- Gives a thin-walled oil tank a threaded drain at its lowest line.
- The tank is a horizontal steel cylinder, 122 mm outside diameter with a 2 mm wall. A 20 mm hole is pierced in its underside, 39 mm above the floor.
- The drain is shut by a standard M14x1.5 screw plug: shank 12 mm long, head 19 mm across and 3 mm high. Under the head lies a bonded seal, 22 mm outside diameter and 1.5 mm thick, which needs a flat face.
- The plug must stay clear of the ground when the unit is set down.
- Load: the plug's tightening torque at each oil change; the oil itself has no pressure.
- Mineral oil inside, rain and mud outside.
- Yearly number: 1,200.

A 2 mm wall is barely more than one pitch of an M14x1.5 thread, so the plug needs a thicker piece welded into the tank.

The boss is turned from S235, which welds to the steel shell. A spigot of 19.8 mm, 2.5 mm long, finds the 20 mm hole. A 24 mm shoulder stands on the outside and takes the weld.

The outer face keeps a flat of 23 mm inside its 0.5 mm chamfer, so the 22 mm seal lies on it completely. The boss projects 7.5 mm. With the spigot that makes 10 mm of thread, and the plug, which enters by 10.5 mm, uses nearly all of it. Below the plug's head 27 mm remain to the floor.

Only a pilot hole is made on the lathe. The port is drilled out and tapped after welding, because the heat would distort a finished thread. The outside is powder coated with the tank, all but the thread and the face under the seal, which are masked: powder would jam the plug, and a coat under the seal would creep and let the plug work loose.

The model, in build123d:

```python
"""Drain boss, drawn upside down: z points out of the tank, toward the floor."""

from typing import NamedTuple
from build123d import *

Z = Vector(0, 0, 1)
M14F = (14, 1.5)
M16F = (16, 1.5)
POINT = 0.3  # length of a 118 degree drill's point, in diameters
NECK_D = 24
NECK_HOLE = 20
NECK_SUNK = 2.5
NECK_L = 11.5
DRAIN_L = 7.5


def at(point, way=Z, across=None):
    """A place whose z points along way."""
    return Location(Plane(Vector(point), x_dir=across, z_dir=way))


def section(*points, plane=Plane.XZ):
    """A closed outline; as (r, z) on XZ it is revolved about Z."""
    return plane * Face(Wire.make_polygon([Vector(p) for p in points]))


def boss(point, way, d, length, mode=Mode.ADD):
    with Locations(at(point, way)):
        Cylinder(d / 2, length, align=(Align.CENTER, Align.CENTER, Align.MIN), mode=mode)


def bore(point, way, d, depth):
    boss(point, way, d, depth, Mode.SUBTRACT)


def drill(point, way, d, depth):
    """A blind hole that ends in the drill's point."""
    place = at(point, way)
    revolve(place * section((0, 0), (d / 2, 0), (d / 2, depth), (0, depth + POINT * d)), Axis(point, way), mode=Mode.SUBTRACT)


def lead_in(point, way, d):
    revolve(at(point, way) * section((0, 0), (d / 2 + 0.4, 0), (d / 2 - 0.4, 0.8), (0, 0.8)), Axis(point, way), mode=Mode.SUBTRACT)


class Holes(NamedTuple):
    """A line of a hole table. depth is that of the full diameter d; the core hole runs on by past."""
    name: str
    kind: str
    mouths: list
    way: Vector
    d: float
    depth: float
    core: float
    past: float = 0
    pitch: float = 0
    lead: bool = False


def core(thread):
    """The diameter of the tapping drill."""
    return round(thread[0] - thread[1], 1)


def tapped(name, mouths, way, thread, depth, past=None):
    """With past = 0, another line of the table gives the core hole."""
    d, pitch = thread
    return Holes(name, "tapped", mouths, way, d, depth, core(thread), 2.5 * pitch if past is None else past, pitch)


def holes(*table):
    for h in table:
        for mouth in h.mouths:
            if h.kind == "drilled" or h.past:
                drill(mouth, h.way, h.core, h.depth + h.past)
            if h.kind not in ("drilled", "chamfered"):
                bore(mouth, h.way, h.d, h.depth)
            if h.lead:
                lead_in(mouth, h.way, h.d)


def with_holes(blank, *table):
    with BuildPart() as part:
        add(blank)
        holes(*table)
    return part.part


FILLER_THREAD, DRAIN_THREAD = (tapped("port", [(0, 0, length)], -Z, thread, length + NECK_SUNK + 3.5) for thread, length in ((M16F, NECK_L), (M14F, DRAIN_L)))


def tank_boss(length):
    """z = 0 is the shoulder that stands on the shell; the spigot finds the hole."""
    with BuildPart() as part:
        boss((0, 0, 0), Z, NECK_D, length)
        boss((0, 0, 0), -Z, NECK_HOLE - 0.2, NECK_SUNK)
        chamfer([part.edges().sort_by(Axis.Z)[k] for k in (0, -1)], 0.5)
    return part.part


result = with_holes(tank_boss(DRAIN_L), DRAIN_THREAD)
```
